- Carries an encoder's magnet on the end of a motor-driven steel screw.
- Datum: the screw's end face, on its axis.
- Screw: 10 mm in diameter, with a 6 mm hole 3.5 mm deep in its end.
- Magnet: 6 mm in diameter, 2.5 mm thick, magnetised across. Its face must lie 5.5 mm above the datum, 1.2 mm from the sensor chip.
- After this part is fitted, a brake disc with a 10 mm bore is slid over it on to the screw.
- Turns at up to 3,000 rpm, with next to no load.
- Closed housing, up to about 80 °C.
- 54 pieces a year.

Steel close behind the magnet would short its field and weaken what the chip sees. The holder is therefore aluminium, and keeps 3 mm of it between the magnet's back and the screw.

The brake disc has to pass over it later, so the body is 9.5 mm in diameter, under the disc's 10 mm bore, with a chamfer at the front. That leaves a wall of 1.7 mm round the magnet.

The pocket is 6.1 mm wide and 2.5 mm deep, so the magnet ends flush with the rim. A pin of 5.95 × 3 mm centres the holder in the screw. Both fits leave room for glue, which is enough for a part without load; together they put the magnet at most 0.075 mm off the axis.

It is turned from 6061 bar, pin first, and parted off. The pocket follows in a collet.

The part in FreeCAD (millimetres):

```python
"""Magnet holder. The origin is on the axis at the rim, flush with the magnet's face; the screw's end face, the brief's datum, is at z = -5.5."""

import FreeCAD as App
import Part
from FreeCAD import Vector

MAGNET_S, MAGNET_D, MAGNET_T, HOLDER_D, HOLDER_PIN_D, HOLDER_PIN_L = 46.5, 6, 2.5, 9.5, 6, 3  # 1.2 from the chip
SHAFT_TOP_S = 52


def outline(corners):
    """A face in the XZ plane through corners (x, z) or (x, z, r): r < 0 chamfers the corner."""
    points = []
    for k, (x, z, *r) in enumerate(corners):
        here = Vector(x, 0, z)
        if r:
            for n in (k - 1, k + 1):
                x2, z2 = corners[n % len(corners)][:2]
                points.append(here - (Vector(x2, 0, z2) - here).normalize() * r[0])
        else:
            points.append(here)
    return Part.Face(Part.makePolygon(points + points[:1]))


def half_section(rows):
    """The half section of a turned piece, from rows (diameter, z) or (diameter, z, r)."""
    return outline([(d / 2, *rest) for d, *rest in rows])


def under(origin, rows):
    """Turns rows (diameter, s) into rows (diameter, z): s runs down the screw's axis, and z = 0 lies at s = origin."""
    return [(d, origin - s, *r) for d, s, *r in rows]


MAGNET_HOLDER = under(MAGNET_S, [
    (0, MAGNET_S + MAGNET_T), (MAGNET_D + 0.1, MAGNET_S + MAGNET_T), (MAGNET_D + 0.1, MAGNET_S), (HOLDER_D, MAGNET_S, -0.5), (HOLDER_D, SHAFT_TOP_S),
    (HOLDER_PIN_D - 0.05, SHAFT_TOP_S), (HOLDER_PIN_D - 0.05, SHAFT_TOP_S + HOLDER_PIN_L, -0.3), (0, SHAFT_TOP_S + HOLDER_PIN_L)])

piece = half_section(MAGNET_HOLDER).revolve(Vector(0, 0, 0), Vector(0, 0, 1), 360)

result = Part.makeSolid(piece.Shells[0])
Part.show(result)
```
